A toothed belt, HTD 5M and 9 mm wide, turns the hollow input shaft of a robot's forearm reducer, and this is the wheel on that shaft. The shaft is 55 mm outside with a flat key, 6 mm wide, that stands 1.6 mm above it, and cables run through its middle, so nothing may close the bore. The ratio from a 30-tooth motor pulley must be 1.6 to 1. The motor's pulley guides the belt on the side away from the reducer only; the belt's middle lies 17 mm from the end of the wheel nearest the reducer. Peak torque is 3.1 N·m at up to 3,500 rpm; 24 are needed a year.

A ratio of 1.6 from 30 teeth asks for 48, which makes the wheel 75.25 mm over its teeth. With a 55 mm bore, about 8 mm of metal remains under the grooves.

The belt already has a guide on its far side, so this wheel needs just one flange, 81 mm across and 2 mm thick, on the side toward the reducer. The toothed face is 10 mm wide for the 9 mm belt. Behind the flange a 69 mm hub, 10 mm long, puts the belt in its plane and gives the M4 set screw a 7 mm wall.

The key takes the torque: 3.1 N·m at a radius of 27.5 mm is only 113 N. Aluminium 6061-T6 is enough and keeps the fast-turning mass low. The blank is turned in one piece with its flange, and the grooves are milled.

CAD program (build123d, mm):

```python
"""J4 driven pulley."""

import math
from collections import namedtuple
from build123d import *

Cut = namedtuple("Cut", "kind name side level points size depth extra frame", defaults=[0, Location()])
Turned = namedtuple("Turned", "outer inner edge", defaults=[(), 0.5])
Pulley = namedtuple("Pulley", "blank teeth keyway cuts")
PITCH = {3: 0.5, 4: 0.7, 5: 0.8, 6: 1, 8: 1.25, 10: 1.5, 12: 1.75, 16: 2, 20: 2.5, 36: 4}


def oblong(width, height, radius, centre=(0, 0)):
    return [(centre[0] + i * width / 2, centre[1] + j * height / 2, radius) for i, j in ((-1, -1), (1, -1), (1, 1), (-1, 1))]


def tapped(name, side, level, points, size, depth, pitch=0):
    return Cut("tap", name, side, level, points, size, depth, pitch or PITCH[size])


LEAD_IN = 0.6
BELT_PITCH = 5
CORD_OFFSET = 0.57
GROOVE = (3.2, 2.1)
PULLEY_FACE = 10
BELTS = {"J4": (440, 30, 48), "J5": (720, 24, 36), "J6": (840, 28, 20)}  # length, teeth of the motor's and of the driven pulley


def belt_pulley(teeth, below, above, bore, keyway, screw_at):
    """Steps below and above the teeth; the flange is the last one below, and the set screw lies in the smallest."""
    steps = (*below, (round(teeth * BELT_PITCH / math.pi - 2 * CORD_OFFSET, 2), PULLEY_FACE), *above)
    blank = Turned(steps, ((bore, sum(length for _, length in steps)),), 0.3)
    return Pulley(blank, teeth, keyway, [tapped("set screw", "+Y", min(steps)[0] / 2, [(0, screw_at)], 4, 9)])


PULLEYS = {"J4 motor": belt_pulley(BELTS["J4"][1], [(52, 3)], [(26, 10)], 14, (5, 9.3), 17),
           "J4 driven": belt_pulley(BELTS["J4"][2], [(69, 10), (81, 2)], [], 55, (6, 29.3), 5),
           "J5 motor": belt_pulley(BELTS["J5"][1], [(43, 4)], [(26, 10)], 14, (5, 9.3), 19),
           "J5 driven": belt_pulley(BELTS["J5"][2], [(39, 8), (62, 2)], [], 27, (4, 15.3), 4),
           "J6 motor": belt_pulley(BELTS["J6"][1], [(26, 26), (49, 2)], [], 14, (5, 9.3), 12),
           "J6 driven": belt_pulley(BELTS["J6"][2], [(37, 3)], [(20, 7)], 8, None, 16.5)}
WAYS = {"+X": (1, 0, 0), "-X": (-1, 0, 0), "+Y": (0, 1, 0), "-Y": (0, -1, 0), "+Z": (0, 0, 1), "-Z": (0, 0, -1)}


def spot(side, level, point):
    u, v = point
    return Vector({"X": (level, u, v), "Y": (u, level, v), "Z": (u, v, level)}[side[1]])


def on(side, level, point=(0, 0)):
    """The place on a side of a piece whose z axis points out of it."""
    return Plane(spot(side, level, point), x_dir=(0, 1, 0) if side[1] == "X" else (1, 0, 0), z_dir=WAYS[side]).location


def mouths(cut, frame=Location()):
    return [frame * cut.frame * on(cut.side, cut.level, point) for point in cut.points]


def outline(corners, inset=0):
    """A face from corners (u, v, radius) that run anticlockwise, set in all round."""
    edges, ends = [], []
    for before, (u, v, radius), after in zip([corners[-1], *corners], corners, [*corners[1:], corners[0]]):
        corner = Vector(u, v)
        come, go = (corner - Vector(*before[:2])).normalized(), (Vector(*after[:2]) - corner).normalized()
        turn = math.atan2(come.cross(go).Z, come.dot(go))
        inward = Vector(0, 0, 1).cross(come + go).normalized()
        corner += inward * (inset / math.cos(turn / 2))
        radius = max(radius - inset * math.copysign(1, turn), 1) if radius else 0
        leg, rise = radius * abs(math.tan(turn / 2)), math.copysign(radius / math.cos(turn / 2) - radius, turn)
        ends.append((corner - come * leg, corner + inward * rise, corner + go * leg, radius))
    for (start, middle, end, radius), following in zip(ends, [*ends[1:], ends[0]]):
        edges += [Edge.make_three_point_arc(start, middle, end)] if radius else []
        edges.append(Edge.make_line(end, following[0]))
    return Face(Wire(edges))


def prism(corners, axis, start, end):
    """An outline drawn straight along an axis."""
    plane = {"X": Plane.YZ.offset(start), "Y": Plane.XZ.offset(-start), "Z": Plane.XY.offset(start)}[axis]
    return Solid.extrude(plane * outline(corners), Vector(WAYS["+" + axis]) * (end - start))


def revolved(profile, place=Location()):
    """A profile of (radius, z) turned about the z axis of a place."""
    return place * Solid.revolve(Face(Wire.make_polygon([(r, 0, z) for r, z in profile])), 360, Axis.Z)


def rod(diameter, start, end, place=Location()):
    return place * Solid.make_cylinder(diameter / 2, abs(end - start), Plane.XY.offset(min(start, end)))


def hole_depth(cut):
    """How deep the full diameter of the drill goes."""
    return cut.depth + {"tap": math.ceil(2 * cut.extra), "ream": cut.extra, "drill": 0}[cut.kind]


def drill_size(cut):
    return round(cut.size - {"tap": cut.extra, "ream": 0.2, "drill": 0}[cut.kind], 2)


def cutter(cut):
    """What one feature takes away, at the origin, opening toward +z."""
    if cut.kind in ("drill", "ream", "tap"):
        r, deep = drill_size(cut) / 2, hole_depth(cut)
        mouth = [(cut.size / 2, -cut.depth), (r, -cut.depth)] if cut.kind != "drill" else []
        return revolved([(0, 0.5), (cut.size / 2, 0.5), *mouth[:1 + bool(cut.extra)], (r, -deep), (0, -deep - r * math.tan(math.radians(31)))])
    if cut.kind == "seat":
        r = cut.size / 2
        return revolved([(0, 0), (r + LEAD_IN, 0), (r, -LEAD_IN), (r, -cut.depth), (0, -cut.depth)])
    end = cut.depth if cut.kind == "face" else -cut.depth
    return prism(oblong(*cut.size), "Z", 0, end) if isinstance(cut.size, tuple) else rod(cut.size, 0, end)


def machine(cuts):
    """Cuts the features, one pattern after another, from the part that is being built."""
    for cut in cuts:
        tool = cutter(cut)
        with Locations(*mouths(cut)):
            add(tool, mode=Mode.SUBTRACT)


def contour(steps, edge, sign):
    """(radius, z) along the outside (sign 1) or the bore (sign -1) of a turned piece, its standing edges chamfered."""
    points, z = [], 0
    for k, (d, length) in enumerate(steps):
        r = d / 2
        free = [not 0 <= n < len(steps) or sign * (d - steps[n][0]) > 2 * edge for n in (k - 1, k + 1)]
        points += [(r - sign * edge, z), (r, z + edge)] if free[0] else [(r, z)]
        z += length
        points += [(r, z - edge), (r - sign * edge, z)] if free[1] else [(r, z)]
    return points


def length_of(shape):
    return sum(length for _, length in shape.outer)


def turned(shape, cuts=()):
    inside = contour(shape.inner, shape.edge, -1) or [(0, 0), (0, length_of(shape))]
    with BuildPart() as part:
        with BuildSketch(Plane.XZ):
            Polygon(*contour(shape.outer, shape.edge, 1), *inside[::-1], align=None)
        revolve(axis=Axis.Z)
        machine(cuts)
    return part.part


def cut_keyway(keyway, length):
    if keyway:
        Box(keyway[1], keyway[0], length, align=(Align.MIN, Align.CENTER, Align.MIN), mode=Mode.SUBTRACT)


def toothed_step(spec):
    """Tip radius and top of the step above a pulley's flange."""
    steps = spec.blank.outer[:spec.blank.outer.index(max(spec.blank.outer)) + 2]
    return steps[-1][0] / 2, sum(length for _, length in steps)


spec = PULLEYS["J4 driven"]

tip, top = toothed_step(spec)
with BuildPart() as part:
    add(turned(spec.blank))
    with BuildSketch(Plane.XY.offset(top)):
        with PolarLocations(tip - GROOVE[1] + 4, spec.teeth):
            SlotOverall(8, GROOVE[0])
    extrude(amount=-PULLEY_FACE, mode=Mode.SUBTRACT)
    cut_keyway(spec.keyway, length_of(spec.blank))
    machine(spec.cuts)

result = part.part
```
